A toy's remote control holds two AA cells, and this lid closes their bay from below. Toy safety rules want a tool to open it and no loose screw.

- Heights count from a plane 0.1 mm below the remote's underside, lengths from the bay's middle. The lid's bed reaches 1.7 mm up, is 31.2 mm wide, and runs from 33.2 mm on one side to 37.2 mm on the other.
- At the short end a slot 8.6 mm wide reaches 2.2 mm past the bed and 3.6 mm back over it, from 1.6 to 5 mm up.
- At the long end, 33 mm out, a pocket 7.3 mm across rises to a seat 3.9 mm up. Above it a hole 4.3 mm across and 4.4 mm deep has room for the screw's washer, and leads to an M2 thread.
- The screw has a 4 mm head 1.6 mm high and a 1.5 mm neck. A 4 mm washer on the neck keeps it in the lid.
- The cells' undersides are 1.85 mm up.
- 100,000 a year.

One screw is quick for a parent, so the other end needs a hook. A tab 8 mm wide reaches 1.8 mm past the lid's end into the slot; the lid goes in tilted, then swings shut.

The plate is 70 x 30.8 mm and 1.45 mm thick, which leaves 0.2 mm under the cells and sets it 0.1 mm inside the remote's surface. Its edges lean 8 degrees, narrower at the outer face, which leaves room for that tilt.

At the screw a boss 6.9 mm across rises to the seat, so tightening draws the boss's rim against it and cannot bow the plate. The screw's head sinks into a 4.6 mm well, over a floor 1.6 mm thick, which carries the screw's pull out to that rim. The hole through it is 2.3 mm: the M2 thread passes, the washer on its neck does not.

It is injection moulded in ABS. A small pip on the inside, between the cells, takes the gate and leaves the outer face clean.

The part in CadQuery (millimetres):

```python
"""Remote lid, as it lies in the remote: z is the height, the bay's middle is at x = 0, y = 2, and the hook is at the -x end."""

import math
import cadquery as cq

SHUT_OFF = 3  # degrees: of the gate's pip
GATE_PIP = 1.7  # takes a pin gate, between the remote's cells
PLAY = 0.2
WELL = 4.9
WELL_BOSS = 7.3
COVER_THREAD = 2
COVER_FLOOR = 1.6
CELL_Y = 2
CELL_BAY = (28, 15)
LID_T = 1.5
LID_SCREW = 33

LID_END = -CELL_BAY[0] - 5
LID_FAR_END = LID_SCREW + 4
LID_SEAT = 3.9

top, seat, end = LID_T + 0.15, LID_SEAT, LID_END

# plate, narrowing downward
plate = cq.Sketch().rect(LID_FAR_END - end, 2 * (CELL_BAY[1] + 0.4)).vertices().fillet(2)
lid = (
    cq.Workplane(cq.Plane(((end + LID_FAR_END) / 2, CELL_Y, top), (1, 0, 0), (0, 0, -1)))
    .placeSketch(plate)
    .extrude(top - PLAY, taper=8)
)

# screw boss and gate pip
boss = cq.Workplane("XY", origin=(LID_SCREW, CELL_Y, seat)).circle((WELL_BOSS - 0.4) / 2).extrude(-2.5)
pip = (
    cq.Workplane("XY", origin=(0, CELL_Y, seat - 2.5))
    .circle(GATE_PIP / 2 + 2.5 * math.tan(math.radians(SHUT_OFF)))
    .extrude(2.5, taper=SHUT_OFF)
)

# hook
hook = (
    cq.Workplane("XZ", origin=(0, CELL_Y, 0))
    .polyline([(end, top), (end + 1.2, top), (end + 1.2, 3), (end - 1.8, 3), (end - 1.8, top + 0.3), (end, top + 0.3)])
    .close()
    .extrude(4, both=True)
)

# screw well, open below, and the screw's hole
well = cq.Workplane("XY", origin=(LID_SCREW, CELL_Y, seat - COVER_FLOOR)).circle((WELL - 0.3) / 2).extrude(-4)
screw_hole = cq.Workplane("XY", origin=(LID_SCREW, CELL_Y, seat)).circle((COVER_THREAD + 0.3) / 2).extrude(-2)

result = lid.union(boss).union(pip).union(hook).cut(well).cut(screw_hole)
```
